Please design the nut that sits behind the panel on a toggle switch. The installer turns it along the switch's threaded bushing to set how far the bushing stands out, then clamps the panel against it with a second nut in front.

Take the face towards the panel as datum. The bushing has a 15/32-32 thread, 11.9 mm across, and the panel hole is 12.7 mm, so the bushing can sit up to 0.4 mm off centre. Behind the datum there is 4 mm of thread to spare with the thickest panel. The front nut is drawn up to 2 N m, and this one has to be held with a spanner meanwhile. Dry indoor cabinets, 0 to 65 °C. 250,000 a year.

The nut needs a spanner grip, a face wider than the hole, and little thickness. I make it a hexagon 14.3 mm across flats, which suits a 9/16 in spanner. Its round face overlaps a centred 12.7 mm hole by 0.8 mm all round, and still by 0.4 mm with the bushing hard over.

2 N m gives a clamp of about 2 / (0.2 × 0.0119) = 840 N. Over the 34 mm² ring outside the hole that is 25 MPa, easy for brass and for a sheet panel.

A thickness of 2.0 mm holds 2.5 turns of thread and leaves half the spare length for adjustment. Both faces are chamfered at the corners, so either can go against the panel and no corner digs in.

C260 brass is cold-formed from wire with little waste, then tapped and barrel-plated with nickel.

The part in CadQuery (millimetres):

```python
"""Hex nut."""

from math import cos, radians, tan
import cadquery as cq

THREAD_D = 11.9
HEX_AF = 14.3
HEX_H = 2.0


def cosd(a):
    return cos(radians(a))


def tand(a):
    return tan(radians(a))


HEX_CORNER = HEX_AF / 2 / cosd(30)
HEX_BEVEL = (HEX_CORNER - HEX_AF / 2) * tand(30)
HEX_RIM = [(HEX_AF / 2, 0), (HEX_CORNER, HEX_BEVEL), (HEX_CORNER, HEX_H - HEX_BEVEL), (HEX_AF / 2, HEX_H)]

hexagon = cq.Workplane("XY").polygon(6, 2 * HEX_CORNER).extrude(HEX_H)

nut = (
    cq.Workplane("XZ")
    .polyline([(THREAD_D / 2, 0), *HEX_RIM, (THREAD_D / 2, HEX_H)])
    .close()
    .revolve(360, (0, 0, 0), (0, 1, 0))
    .intersect(hexagon)
)

result = nut
```
